Please design the piece that holds a hub motor's fixed axle in its carrier. The motor's torque, up to 9 N m, tries to turn the axle.

The axle is 16 mm across, with a flat 6.5 mm below its centre that faces down. It lies in a groove in an aluminium block 40 mm long along the axle. Around the groove the block has a recess from below, 54 mm wide across the axle, whose ceiling is 1 mm above the flat. Four M6 threads open there, 10 mm either way along the axle and 15.5 mm to each side of it. They'll be tightened to 3 N m. When the wheel hangs, a 15 mm rubber buffer meets the part from below, right under the axle, with 110 N. Indoors, near damp floors. Two per robot, so 2,000 a year.

A flat plate across the flat is enough, because the 1 mm gap to the recess's ceiling lets all the screw force go into the axle. At 3 N m each M6 screw pulls about 3 / (0.2 x 0.006) = 2,500 N, so 10 kN in all. The flat is 9.3 mm wide. The axle would have to tip over its edge, which takes 10 kN x 4.7 mm = 47 N m against the motor's 9.

The same force bends the plate. Each side carries 5 kN on a lever of 13.2 mm, so 66 N m. In 8 mm steel, 40 mm wide, that is 155 MPa. At 6 mm it would be 275 MPa, and S235 would yield.

So it is laser cut from 8 mm S235, 40 by 52 mm, which leaves 1 mm to each side of the recess. It has four 6.6 mm holes and 3 mm corners. The underside stays flat for the buffer. Tumbled and zinc plated.

The part in build123d (millimetres):

```python
"""Axle clamp."""

from build123d import *

CARRIER_W = 40
CLAMP_L = 52
CLAMP_T = 8
CLAMP_BOLTS = (20, 31)
CLEAR = {3: 3.4, 4: 4.5, 5: 5.5, 6: 6.6, 10: 11}  # ISO 273 medium
SIDES = (1, -1)


def corners(size, at=(0, 0)):
    return [(at[0] + i * size[0] / 2, at[1] + j * size[1] / 2) for i in SIDES for j in SIDES]


with BuildPart() as clamp:
    with BuildSketch():
        RectangleRounded(CARRIER_W, CLAMP_L, 3)
        with Locations(*corners(CLAMP_BOLTS)):
            Circle(CLEAR[6] / 2, mode=Mode.SUBTRACT)
    extrude(amount=CLAMP_T)

result = clamp.part
```
